A servo motor with a plain shaft drives a gearbox through this part. Heights are in mm from its front end.

- Motor shaft: 8 diameter, entering from behind, tip at 22.7; motor face at 47.7.
- Clamp collar: from 33.7 to 41.7, with an 11 bore that is relieved to 11.4 over its first 3 mm. It must squeeze this part onto the motor shaft. A 2 mm radial pin in the collar, at 35.7, reaches in to 4.5 radius and keeps it in place.
- Two 6901 bearings (12 bore), from 15.3 to 27.3, with inner rings pushed rearward by 3.3 kN.
- Lip seal for 14 diameter, from 28.5 to 32.5.
- In front, up to 15.3: a hub and a collar of 8 bore, a 2 x 2 x 8 key from 1.2 to 9.2, and an M3 end screw reaching 4.5 in.
- 0.95 N m at most, 6,000 rpm.
- 1,500 a year.

The diameters step up from the front: 8 mm for the hub, 12 mm for the bearings, 14 mm for the seal. The 14 mm step is also the shoulder that stops the inner rings, so bearings, collar and hub go on from the front and one screw clamps them.

From behind, an 8 mm bore 20 mm deep takes the motor shaft with 1 mm to spare at its tip. It runs inside the bearing seat, where 1.8 mm of wall remains at the thinnest place. This overlap saves length.

Under the collar the sleeve is 10.98 mm across, with a 1.5 mm wall. Two crossed slits, 1 mm wide and 7.5 mm deep, divide it into four fingers that close evenly. The pin hole is 2.3 mm, so it only locates the collar.

42CrMo4 gives springy fingers and hardens for the seal lip. The shaft is turned from both ends, milled, hardened at the seal track, and ground at the seats and the seal track. The track is plunge-ground, so that no spiral marks pump grease past the lip.

The model, in CadQuery:

```python
"""Input shaft. Keyed to the hub in front, bored and slit crosswise for the motor's shaft behind. Origin: its front end. Names that end in _AT are distances behind the gearbox's output face, which lies 27.3 in front of that origin"""

import math
import cadquery as cq

EDGE = 0.3  # broken edges and lead-ins
SEAM = 0.2  # chamfer at seams and on small edges
SHAFT_PLAY = 0.02
BEARING_GRIP = 0.01
POINT_ANGLE = 140  # carbide drills
PITCH = {3: 0.5, 4: 0.7}
TAP_DRILL = {3: 2.5, 4: 3.3}
PIN_D = 2
PIN_PLAY = 0.3  # in the piece that a pin only clocks
MOTOR_AT = 75
HUB_BORE = 8
KEY_SIZE = 2
KEY_LENGTH = 8
KEY_DEPTH = 1.2
KEY_AT = 28.5
BEARING_BORE = 12
BEARING_WIDTH = 6
BEARING_AT = 42.6
SHOULDER_AT = BEARING_AT + 2 * BEARING_WIDTH
SHAFT_AT, JOURNAL_AT, JOURNAL_FILLET, SHAFT_THREAD = 27.3, 43, 0.5, 6.5
LIP_D = 14
RELIEF_WIDTH, RELIEF_DEPTH = 1, 0.2
SLEEVE_D, SLIT = 11, 1
MOTOR_SHAFT_D, MOTOR_SHAFT_LENGTH = 8, 25  # 40 mm servo motor
CLAMP_SCREW_AT = 65
CLAMP_WIDTH = 8
CLAMP_PIN_AT = 63
CLAMP_AT = CLAMP_SCREW_AT - CLAMP_WIDTH / 2
SHAFT_LENGTH = CLAMP_AT + CLAMP_WIDTH - SHAFT_AT
SHAFT_BORE_DEPTH = CLAMP_AT + CLAMP_WIDTH - (MOTOR_AT - MOTOR_SHAFT_LENGTH) + 1


def turned(*corners):
    """A round piece about Z, from the corners (diameter, z) of half its section."""
    return (
        cq.Workplane("XZ")
        .polyline([(d / 2, z) for d, z in corners])
        .close()
        .revolve(360, (0, 0, 0), (0, 1, 0))
    )


def point_length(diameter):
    return diameter / 2 / math.tan(math.radians(POINT_ANGLE / 2))


def core_depth(size, thread):
    """A blind hole is drilled three pitches deeper than it is tapped."""
    return thread + 3 * PITCH[size]


def drilled(diameter, depth):
    """A blind hole down from the origin, with the drill's point."""
    return turned((0, 0), (diameter, 0), (diameter, -depth), (0, -depth - point_length(diameter)))


def tapped(size, thread):
    """A blind tapped hole down from the origin."""
    return (
        cq.Workplane("XY")
        .circle(size / 2)
        .extrude(-thread)
        .union(drilled(TAP_DRILL[size], core_depth(size, thread)))
    )


journal, shoulder, sleeve = JOURNAL_AT - SHAFT_AT, SHOULDER_AT - SHAFT_AT, CLAMP_AT - SHAFT_AT
seat_d, sleeve_d = HUB_BORE - SHAFT_PLAY, SLEEVE_D - SHAFT_PLAY
journal_d, relief_d = BEARING_BORE + BEARING_GRIP, BEARING_BORE - 2 * RELIEF_DEPTH  # the journal is m5

shaft = turned(
    (0, 0),
    (seat_d - 2 * EDGE, 0), (seat_d, EDGE),
    (seat_d, journal),
    (journal_d - 2 * EDGE, journal), (journal_d, journal + EDGE),
    (journal_d, shoulder - RELIEF_WIDTH), (relief_d, shoulder - RELIEF_WIDTH), (relief_d, shoulder),
    (LIP_D - 2 * SEAM, shoulder), (LIP_D, shoulder + SEAM),
    (LIP_D, sleeve - 2 * EDGE), (LIP_D - 4 * EDGE, sleeve),
    (sleeve_d, sleeve),
    (sleeve_d, SHAFT_LENGTH - EDGE), (sleeve_d - 2 * EDGE, SHAFT_LENGTH),
    (0, SHAFT_LENGTH),
)
shaft = shaft.edges(
    cq.selectors.BoxSelector(
        (-HUB_BORE / 2 - 0.1, -HUB_BORE / 2 - 0.1, journal - 0.1),
        (HUB_BORE / 2 + 0.1, HUB_BORE / 2 + 0.1, journal + 0.1),
        boundingbox=True,
    )
).fillet(JOURNAL_FILLET)

# bore for the motor's shaft
shaft = shaft.cut(drilled(MOTOR_SHAFT_D, SHAFT_BORE_DEPTH).translate((0, 0, SHAFT_LENGTH)))
shaft = shaft.faces(">Z").edges(cq.selectors.RadiusNthSelector(0)).chamfer(EDGE)

# thread in the front end
shaft = shaft.cut(tapped(3, SHAFT_THREAD).rotate((0, 0, 0), (1, 0, 0), 180))

# keyway
keyway = (
    cq.Workplane("YZ", origin=(HUB_BORE / 2, 0, KEY_AT - SHAFT_AT + KEY_LENGTH / 2))
    .slot2D(KEY_LENGTH, KEY_SIZE, 90)
    .extrude(-KEY_DEPTH)
)

# hole for the clamp's pin, through one side
pin_hole = (
    cq.Workplane("YZ", origin=(0, 0, CLAMP_PIN_AT - SHAFT_AT))
    .circle((PIN_D + PIN_PLAY) / 2)
    .extrude(SLEEVE_D)
)

# crossed slits
slit = (
    cq.Workplane("XY", origin=(0, 0, SHAFT_LENGTH))
    .rect(SLIT, LIP_D)
    .extrude(-(CLAMP_WIDTH - SLIT / 2))
)

result = (
    shaft.cut(keyway)
    .cut(pin_hole)
    .cut(slit)
    .cut(slit.rotate((0, 0, 0), (0, 0, 1), 90))
)
```
